A keyless drill chuck has a small thrust bearing between its nut and a washer. This part spaces the balls and must let an assembler handle them as one unit, either way up. Datum: the plane through the ball centres.

- Balls: 28 of 2.5 mm diameter on a 31.8 mm circle.
- Washer, behind: highest point 0.86 mm from the datum, at radii up to 15.0 mm.
- Nut, in front: nearest point 0.86 mm from the datum, at radii beyond 16.8 mm.
- Inside: the chuck's jaws come out to radius 13.3 mm.
- Outside: a sleeve turns at radius 18.15 mm.
- The balls carry the bearing's load; the part only travels round with them, in grease.
- Output: 200,000 a year, at low cost.

Holding the balls from both faces suggests undercuts, but slides in the mould would be costly for a ring with 28 pockets. I mould it in acetal, which slides well and springs enough for the balls to snap in.

Each pocket is 2.7 mm across, which leaves the ball 0.2 mm of play. Two opposite quarters narrow to 2.35 mm at the front face, and the other two do so at the rear face. Each quarter is open on its other side, so pins from the two mould halves form it without an undercut. The ball snaps past two lips and rests against the other two.

The ring is 1.4 mm thick and clears washer and nut by 0.16 mm each. It is 4 mm wide, from radius 13.9 to 17.9 mm, inside the room between jaws and sleeve. About 0.86 mm of plastic remains between pockets.

The part in CadQuery (millimetres):

```python
"""Ball cage."""

import cadquery as cq

BALLS = 28
BALL_R = 15.9
CAGE_T, CAGE_W, POCKET_D = 1.4, 4, 2.7
POCKET_MOUTH, POCKET_LIP = 2.35, 0.4  # each ball snaps in past two lips on one face, against two on the other


def pocket_quarters(side):
    """Two opposite quarters of a ball's pocket, with their lips on the front (1) or the rear face (-1), and open to the other."""
    face = side * CAGE_T / 2
    quarter = (
        cq.Workplane("XZ")
        .polyline([
            (0, -face),
            (POCKET_D / 2, -face),
            (POCKET_D / 2, face - side * POCKET_LIP),
            (POCKET_MOUTH / 2, face),
            (0, face),
        ])
        .close()
        .revolve(90, (0, 0), (0, 1))
        .rotate((0, 0, 0), (0, 0, 1), -45 * side)
    )
    return quarter.union(quarter.rotate((0, 0, 0), (0, 0, 1), 180), clean=False)


pocket = pocket_quarters(1).union(pocket_quarters(-1), clean=False)
pockets = (
    cq.Workplane("XY")
    .polarArray(BALL_R, 0, 360, BALLS)
    .eachpoint(lambda loc: pocket.val().moved(loc))
)
cage = (
    cq.Workplane("XY", origin=(0, 0, -CAGE_T / 2))
    .circle(BALL_R + CAGE_W / 2)
    .circle(BALL_R - CAGE_W / 2)
    .extrude(CAGE_T)
    .cut(pockets, clean=False)
)

result = cage
```
